This part joins a router spindle's body to its air cylinder and houses sensors. Heights start at the body's end face.

- Body: 80 h7 barrel, ending 0.8 mm below that face; M4 threads at radius 33, at 45, 107, 225 and 315°.
- Cylinder: bored 63, seated at 31.5 mm, with a 102.06 mm recess 1.5 deep. Four M5 tie screws at radius 38, from 30°, pull up with 3.65 kN.
- Stop the lower piston at 31.5 mm; pass its 9 mm rod.
- Six 12 mm springs stand at radius 21, height 24.
- Lead water (90, 270°) and air (240°) from 4 mm holes at radius 33 to 38.5.
- Pass wires into 15 mm ducts at radius 42, at 0 and 180°.
- Clear, 21.5 mm high: turning parts to radius 19; sensors and leads to 37.2, centred from 138 to 192° and 345 to 360°, and reaching 4.5 mm to either side.
- Earth the cylinder.
- 1,500 a year.

The collar must centre the cylinder on the barrel, stop a piston and bring water, air and wires outward. It is turned and milled from aluminium 6061-T6, then anodised. Serrated washers under its screws earth it to the body, and its top face stays bare to earth the cylinder.

A 3 mm deep rim centres it on the barrel. The outside widens from 86 to 102 mm at the top, because the ducts reach 49.5 mm from the axis and need a face under them.

The water and air passages lean outward by 10°. Straight up at radius 33, a 4 mm hole would break into the cylinder's bore, whose radius is 31.5.

The sensor room is 55 mm across. It widens to radius 39.5 only where sensors and leads lie, since passages and screws need the metal elsewhere.

The roof is 9.5 mm thick, which leaves 2 mm under the 7.5 mm spring pockets. Each M5 thread is 11.5 mm deep and takes 3,650 / 4 = 913 N.

The model, in CadQuery:

```python
"""Collar. Houses the sensors and carries the cylinder; its top is the pistons' stop, and seats a grommet over each wire way.
Z starts at the rim's lower edge, 3 mm below the body's end face."""

import cadquery as cq
from math import cos, radians, sin

BARREL_D = 80
COLLAR_D, COLLAR_NECK, FLARE_D, FLARE_H, COLLAR_H = 86, 27.5, 102, 4.5, 34.5
EDGE = 0.5
SLIP = 0.02
COLLAR_LAP, ROOM_D, ROOM_TOP, ROD_CLEAR_D, LOBE_R, LOBE_W, LOBES = 3, 55, 25, 18, 32.5, 14, ((-15, 15), (135, 195))
POCKET_D = 12.5
COLLAR_POCKET = 7.5
WATER_ANGLES = (270, 90)
AIR_ANGLE = 240
CABLE_ANGLES = (0, 180)
LINE_D = 4
BODY_LINE_R = 33
HEAD_LINE_R = 38.5
SEAT_D = 8
SEAT_DEPTH = 1.15
WIRE_WAY_D = 8
GROMMET_R = 38
GROMMET_D = 10
GROMMET_L = 5
SCREWS = {3: (0.5, 3.4, 6), 4: (0.7, 4.5, 7.5), 5: (0.8, 5.5, 9.5), 6: (1, 6.6, 11)}
COLLAR_SINK = 5
TIE_TAP = 11.5
WASHER_SEATS = {4: 8.5, 5: 10.5}


def polar(r, *angles):
    return [(r * cos(radians(a)), r * sin(radians(a))) for a in angles]


def circle_of(r, count, start):
    return polar(r, *[start + 360 * i / count for i in range(count)])


COLLAR_SCREWS = polar(BODY_LINE_R, 45, 107, 225, 315)
TIE_SCREWS = circle_of(38, 4, 30)
POCKETS = circle_of(21, 6, 0)
LINE_ANGLES = (*WATER_ANGLES, AIR_ANGLE)
BODY_LINES = polar(BODY_LINE_R, *LINE_ANGLES)
GROMMETS = polar(GROMMET_R, *CABLE_ANGLES)
SLANTS, SLANT_L = [(a, LINE_D) for a in LINE_ANGLES] + [(a, WIRE_WAY_D) for a in CABLE_ANGLES], COLLAR_H - 1.5


def holes(body, places, d, z, depth):
    """Holes from the face at z; a negative depth goes down."""
    return body.cut(cq.Workplane("XY", origin=(0, 0, z)).pushPoints(places).circle(d / 2).extrude(depth))


def tapped(body, places, size, z, depth):
    """Blind threads, drilled three pitches deeper."""
    pitch = SCREWS[size][0]
    body = holes(body, places, size, z, depth)
    return holes(body, places, size - pitch, z, depth + 3 * pitch * (1 if depth > 0 else -1))


def counterbored(body, places, size, z, depth, sink, washer=False):
    body = holes(body, places, SCREWS[size][1], z, depth)
    return holes(body, places, WASHER_SEATS[size] if washer else SCREWS[size][2], z, sink if depth > 0 else -sink)


def slant(angle):
    """A passage through the collar: its mouth on the top face, and its way down to the body's circle."""
    top = cq.Vector(*polar(HEAD_LINE_R, angle)[0], COLLAR_H)
    low = cq.Vector(*polar(BODY_LINE_R, angle)[0], COLLAR_LAP)
    return top, (low - top).normalized()


lap = BARREL_D + 2 * SLIP
part = (
    cq.Workplane("XZ")
    .polyline([
        (lap / 2, 0.3),
        (lap / 2 + 0.3, 0),
        (COLLAR_D / 2 - 1, 0),
        (COLLAR_D / 2, 1),
        (COLLAR_D / 2, COLLAR_NECK),
        (FLARE_D / 2, COLLAR_NECK + FLARE_H),
        (FLARE_D / 2, COLLAR_H - EDGE),
        (FLARE_D / 2 - EDGE, COLLAR_H),
        (ROD_CLEAR_D / 2 + EDGE, COLLAR_H),
        (ROD_CLEAR_D / 2, COLLAR_H - EDGE),
        (ROD_CLEAR_D / 2, ROOM_TOP),
        (ROOM_D / 2, ROOM_TOP),
        (ROOM_D / 2, COLLAR_LAP),
        (lap / 2, COLLAR_LAP),
    ])
    .close()
    .revolve(360, (0, 0, 0), (0, 1, 0))
)

for start, end in LOBES:
    middle = (start + end) / 2
    outer = polar(LOBE_R + LOBE_W / 2, start, middle, end)
    inner = polar(LOBE_R - LOBE_W / 2, start, middle, end)
    lobe = (
        cq.Workplane("XY", origin=(0, 0, COLLAR_LAP))
        .moveTo(*outer[0])
        .threePointArc(outer[1], outer[2])
        .tangentArcPoint(inner[2], relative=False)
        .threePointArc(inner[1], inner[0])
        .tangentArcPoint(outer[0], relative=False)
        .close()
        .extrude(ROOM_TOP - COLLAR_LAP)
    )
    part = part.cut(lobe)

for angle, d in SLANTS:
    top, way = slant(angle)
    part = part.cut(cq.Workplane(obj=cq.Solid.makeCylinder(d / 2, 1 + SLANT_L, top - way, way)))

part = holes(part, BODY_LINES, SEAT_D, COLLAR_LAP, SEAT_DEPTH)
part = counterbored(part, COLLAR_SCREWS, 4, COLLAR_H, -COLLAR_H, COLLAR_SINK, washer=True)
part = tapped(part, TIE_SCREWS, 5, COLLAR_H, -TIE_TAP)
part = holes(part, POCKETS, POCKET_D, COLLAR_H, -COLLAR_POCKET)
part = holes(part, GROMMETS, GROMMET_D, COLLAR_H, -GROMMET_L)

result = part
```
